On a lunar rover's roof, a camera mast folds back by 90° about a cross axis 25 mm above the roof. The mast's foot is 29 mm wide, its front face 14.5 mm ahead of the axis and 28 mm high. It turns on a 10 mm pin in bushes 12 mm outside, and must stop upright, where an M5 ball plunger 23.5 mm above the axis steadies it. Its motor's flange, 39 mm across, goes on the left on three M2.5 screws on a 33 mm circle. Leads drop through a 14 mm hole in the roof, 20 mm behind the axis. The roof offers 35 mm ahead of the axis and 32 behind. Cameras 483 mm above the axis may be pushed forward with 100 N. Two brackets are needed a year.

The push gives 48 N m at the axis, so the bracket must hold hinge and stop in one stiff piece. I mill it from 6061-T6: two 6 mm cheeks, 30 mm apart, on a 5 mm base of 66 × 50 mm. Both 12 mm bores are cut in line from one side.

The stop is a 4 mm cross pin against the foot's front face. I put it 17 mm above the axis, where it takes 2.8 kN. Each cheek bears half of that on 5 mm of pin, about 70 MPa.

Four M4 screws stand outside the cheeks, 56 mm apart. The rear pair sits 44 mm behind the front edge, so tipping pulls each with under 600 N. Two 3 mm dowels fix the mast's direction.

A notch 14 mm wide runs in from the base's rear edge for the leads. The cheeks' rear corner is rounded at 32 mm, and still backs the whole motor flange, which clears the base by half a millimetre.

The part in CadQuery (millimetres):

```python
"""Mast bracket."""

import math
import cadquery as cq

SIDES = (-1, 1)
CLEAR = {2: 2.4, 2.5: 2.9, 3: 3.4, 4: 4.5, 5: 5.5}  # ISO 273 medium clearance holes
LEAD_IN = 0.5


def ring_of(circle, count, start=0):
    turns = [math.radians(start + 360 * k / count) for k in range(count)]
    return [(circle / 2 * math.cos(t), circle / 2 * math.sin(t)) for t in turns]


def pair(point):
    return [(side * point[0], point[1]) for side in SIDES]


EAVE = 407
ROOF_T = 3
ROOF_Z = EAVE + ROOF_T
HINGE_Z = 435
FOOT_W = 29
CHEEK_IN, CHEEK_T, CHEEK_FRONT, CHEEK_REAR, CHEEK_TOP, BASE_W, BASE_T = 15, 6, -22, 28, 29, 66, 5
CHEEK_OUT, HINGE_H = CHEEK_IN + CHEEK_T, HINGE_Z - ROOF_Z
BASE_SCREWS = [(side * 28, y) for side in SIDES for y in (-17, 22)]
BASE_DOWELS, BASE_DOWEL = pair((28, 2.5)), 3
BUSH_D = 12
STOP_AT = (-FOOT_W / 2 - 2, 17)
LATCH_Z = 23.5
ADAPTER_SCREWS = ring_of(33, 3, -90)
DUCT_D = 14

floor = BASE_T - HINGE_H
round_r = CHEEK_REAR + 4
round_z = CHEEK_TOP - round_r
base_plane = cq.Workplane("XY", origin=(0, 0, -HINGE_H))
cheek_plane = cq.Workplane("YZ", origin=(CHEEK_OUT, 0, 0))

bracket = (
    cq.Workplane("YZ")
    .moveTo(-4, CHEEK_TOP)
    .lineTo(CHEEK_FRONT, CHEEK_TOP)
    .lineTo(CHEEK_FRONT, -HINGE_H)
    .lineTo(CHEEK_REAR, -HINGE_H)
    .lineTo(CHEEK_REAR, round_z)
    .threePointArc(
        (-4 + round_r * math.sqrt(0.5), round_z + round_r * math.sqrt(0.5)),
        (-4, CHEEK_TOP),
    )
    .close()
    .extrude(CHEEK_OUT, both=True)
    .edges("|X").edges(">Z").edges("<Y")
    .fillet(6)
)
bracket = bracket.cut(
    cq.Workplane("XY", origin=(0, 0, floor)).box(2 * CHEEK_IN, 100, 100, centered=(True, True, False))
)
bracket = bracket.union(
    base_plane.center(0, (CHEEK_FRONT + CHEEK_REAR) / 2)
    .rect(BASE_W, CHEEK_REAR - CHEEK_FRONT)
    .extrude(BASE_T)
)

# the harness loops through this notch
bracket = bracket.cut(
    base_plane.pushPoints([(0, CHEEK_REAR)]).slot2D(2 * CHEEK_REAR - 8, DUCT_D, 90).extrude(BASE_T)
)
bracket = bracket.cut(base_plane.pushPoints(BASE_SCREWS).circle(CLEAR[4] / 2).extrude(BASE_T))
bracket = bracket.cut(base_plane.pushPoints(BASE_DOWELS).circle(BASE_DOWEL / 2).extrude(BASE_T))

bracket = bracket.cut(cheek_plane.circle(BUSH_D / 2).extrude(-2 * CHEEK_OUT))
for side in SIDES:
    bracket = bracket.edges(cq.selectors.NearestToPointSelector((side * CHEEK_OUT, 0, 0))).chamfer(LEAD_IN)

bracket = bracket.cut(cheek_plane.pushPoints([STOP_AT]).circle(4 / 2).extrude(-2 * CHEEK_OUT))
bracket = bracket.cut(cheek_plane.pushPoints([(0, LATCH_Z)]).circle(5 / 2).extrude(-CHEEK_T))
bracket = bracket.cut(cheek_plane.pushPoints(ADAPTER_SCREWS).circle(2.5 / 2).extrude(-CHEEK_T))

result = bracket
```
